- Front and both ends of an IP54 switchgear box on a washing robot; contents 13 kg, tilted to 30°.
- Datum: middle of the lower front edge; x along, y back, z up.
- Brackets touch the ends at x = ±465; M8 bolts at y 35 and 170, z 33 and 178.
- Floor fits inside at z = 0, roof on top at z = 556. Door frame at y = 210: posts with 7.1 shanks at x ±443, z 40, 278, 516; a 10 mm seal runs 5 mm from the edge.
- Front: M5 studs every 115 from x −285 to 405, z 123 and 323; 4.2 shanks at x 26, 100, 174, z 439 and 517; radio cable at (−326, 461), its M5 screws at (−381, 406) and (−271, 516).
- Low end (−x): stop button 22 mm at y 105, z 491; M6 earth at y 180, z 233; M20 glands every 35, y 40 to 145, z 283 to 388, without the top row's front two.
- 10 a year.

Every vertical seam is a place for water, so front, ends and the side strips of the door frame are one sheet with four bends. Only floor and roof are welded in.

The sheet is 2 mm 5052: it folds at a 2 mm inner radius, welds well, and holds pressed-in studs and posts. Eight M8 bolts share 13 kg and the box itself, so strength doesn't set the thickness.

The returns at the rear are 32 mm wide. The seal takes the strip from 5 to 15 mm, and the door posts stand at 22 mm, inside it. The returns are folded first, then the ends, since the ends would otherwise stand in the way.

All holes are cut by laser in the flat: 5 mm for the studs, 4.2 and 7.1 for the shanks, 20.5 for glands and 22.3 for the stop button. Ten boxes a year need no punch. The body is powder coated after welding, with the earth points masked.

CAD program (FreeCAD, mm):

```python
"""Cabinet body. Front and ends in one sheet, with return flanges for the door."""

import FreeCAD as App
import Part
from FreeCAD import Vector

CABINET_W, CABINET_D, CABINET_T = 930, 210, 2
CABINET_Y, CABINET_Z, CABINET_TOP = 835, 467, 1023
CABINET_H = CABINET_TOP - CABINET_Z
RETURN = 32
DOOR_IN = 22
SIDE_SCREWS = [[(s * (CABINET_W / 2 - DOOR_IN), CABINET_Z + z) for z in (40, CABINET_H / 2, CABINET_H - 40)] for s in (-1, 1)]
BRACKET_BOLTS = [(870, 500), (1005, 500), (1005, 645), (870, 645)]
RECEIVER_AT = (-326, 928)
STOP_AT = (940, 958)
EARTH_AT = (1015, 700)
GLANDS = [(y, z) for z in (855, 820, 785, 750) for y in (875, 910, 945, 980)][2:]
RAIL_ZS = (590, 790)
RAIL_STUDS = range(-285, 410, 115)
DOOR_SHANK = 7.1
BOARD_SHANK = 4.2
CONTROLLER_AT = (100, 945)
CONTROLLER_HOLES = (148, 78)
X, Y = Vector(1, 0, 0), Vector(0, 1, 0)


def rounded_box(inset, r):
    """The cabinet's block, set in from its four sides, with rounded upright edges."""
    box = Part.makeBox(CABINET_W - 2 * inset, CABINET_D - 2 * inset, CABINET_H, Vector(inset - CABINET_W / 2, inset, 0))
    uprights = [e for e in box.Edges if abs(e.BoundBox.ZLength - CABINET_H) < 0.01]
    return box.makeFillet(r, uprights)


def drill(shape, holes):
    """Holes through the sheet, each given by its point on the outer face, its direction and its diameter."""
    return shape.cut([Part.makeCylinder(d / 2, 3 * CABINET_T, at - along * CABINET_T, along) for at, along, d in holes])


RAIL_POINTS = [(x, z) for z in RAIL_ZS for x in RAIL_STUDS]
CONTROLLER_POINTS = [(CONTROLLER_AT[0] + s * CONTROLLER_HOLES[0] / 2, CONTROLLER_AT[1] + t * CONTROLLER_HOLES[1] / 2) for s in (-1, 0, 1) for t in (-1, 1)]
RECEIVER_SCREWS = [(RECEIVER_AT[0] + s * 55, RECEIVER_AT[1] + s * 55) for s in (-1, 1)]

x = CABINET_W / 2
body = rounded_box(0, 2 * CABINET_T).cut(rounded_box(CABINET_T, CABINET_T))
# the door opening, between the return flanges
body = body.cut(Part.makeBox(CABINET_W - 2 * RETURN, CABINET_D, CABINET_H, Vector(RETURN - x, CABINET_D / 2, 0)))

front = lambda points, d: [(Vector(px, 0, pz - CABINET_Z), Y, d) for px, pz in points]
end = lambda s, points, d: [(Vector(s * x, py - CABINET_Y, pz - CABINET_Z), X * -s, d) for py, pz in points]
body = drill(body, front(RAIL_POINTS, 5) + front(CONTROLLER_POINTS, BOARD_SHANK) + front(RECEIVER_SCREWS, 5.5) + front([RECEIVER_AT], 16))
body = drill(body, end(-1, GLANDS, 20.5) + end(-1, [STOP_AT], 22.3) + end(-1, [EARTH_AT], 6.6) + end(-1, BRACKET_BOLTS, 9) + end(1, BRACKET_BOLTS, 9))  # IEC 60947-5-1, 22 mm
body = drill(body, [(Vector(px, CABINET_D, pz - CABINET_Z), Y * -1, DOOR_SHANK) for px, pz in SIDE_SCREWS[0] + SIDE_SCREWS[1]])

result = body.removeSplitter()
Part.show(result)
```
